Three small boxes on the back of a solar module hold live parts cast in silicone. Please design one cover that fits all three. The silicone does the sealing; the cover protects it.

Heights are from the box's base:
- Rim at 17.5 mm, 57.4 x 22.4 mm, corner radius 2.7 mm. The walls widen downward by 1°.
- Silicone up to 17 mm.
- A catch in the middle of each long wall, 8 mm long, from 13 to 15 mm. It stands out 0.7 mm, flat below and sloped above.
- On two of the boxes, a cable clamp outside one end wall, up to 10.8 mm.
- The module frame's rear plane at 26 mm.

The cover goes on in one push, without screws. Wind suction is 2400 Pa. It lasts 25 years outdoors from -40 °C, and plastic near the diode may reach an estimated 128 °C. It must not feed a fire. We need 1,500,000 a year.

One push and no screws call for a snap fit, so the lid is an injection moulding. Flame-retardant polycarbonate softens at about 145 °C, above the 128 °C expected near the diode.

A 1.2 mm skirt reaches 6.5 mm down the box, with 0.2 mm of play a side. It ends at 11 mm, just 0.2 mm above the cable clamp; a skirt 0.5 mm longer would strike the clamp before the lid was seated.

A window of 9 x 2.6 mm in each long side takes the catch, with 0.3 mm of play above and below. The catch reaches 0.5 mm into the skirt, which springs out that far on the way down. Wind pulls with only 60 x 25 mm x 2400 Pa = 3.6 N.

The windows sit at mid-length, so the lid fits either way round. They need side slides in the mould, which this volume pays for. The roof is 1.5 mm thick, and a 1.2 mm radius outside keeps its edge from becoming a thick spot.

CAD program (build123d, mm):

```python
"""Box lid."""

from math import radians, tan
from build123d import *

BOX_L, BOX_R, BOX_X = 58, 3, -8
BOX_W = 23  # the middle box is as wide as the others, for its diode's heat
BOX_H = 17.5
WALL = 1.5
DRAFT = 1
SLIP = 0.2
SNAP_PLAY = 0.3
SKIRT_H = 6.5
SKIRT_T = 1.2
CATCH_Z = 13
CATCH_L = 8
CATCH_H = 2
ON_FLOOR = (Align.CENTER, Align.CENTER, Align.MIN)


def drafted(height, angle=DRAFT):
    return height * tan(radians(angle))


def box_outline(z, grow=0):
    """The box's outline at a height, grown all round."""
    grow -= drafted(z)
    with BuildSketch(Plane.XY.offset(z)) as outline, Locations((BOX_X, 0)):
        RectangleRounded(BOX_L + 2 * grow, BOX_W + 2 * grow, BOX_R + grow)
    return outline.sketch


rim = BOX_H - SKIRT_H
with BuildPart() as cap:
    extrude(box_outline(rim, SLIP + SKIRT_T), SKIRT_H + WALL, taper=DRAFT)
    fillet(cap.edges().group_by(Axis.Z)[-1], SKIRT_T)
    extrude(box_outline(rim, SLIP), SKIRT_H, taper=DRAFT, mode=Mode.SUBTRACT)
    with Locations((BOX_X, 0, CATCH_Z - SNAP_PLAY)):
        Box(CATCH_L + 1, 2 * BOX_W, CATCH_H + 2 * SNAP_PLAY, align=ON_FLOOR, mode=Mode.SUBTRACT)

result = cap.part
```
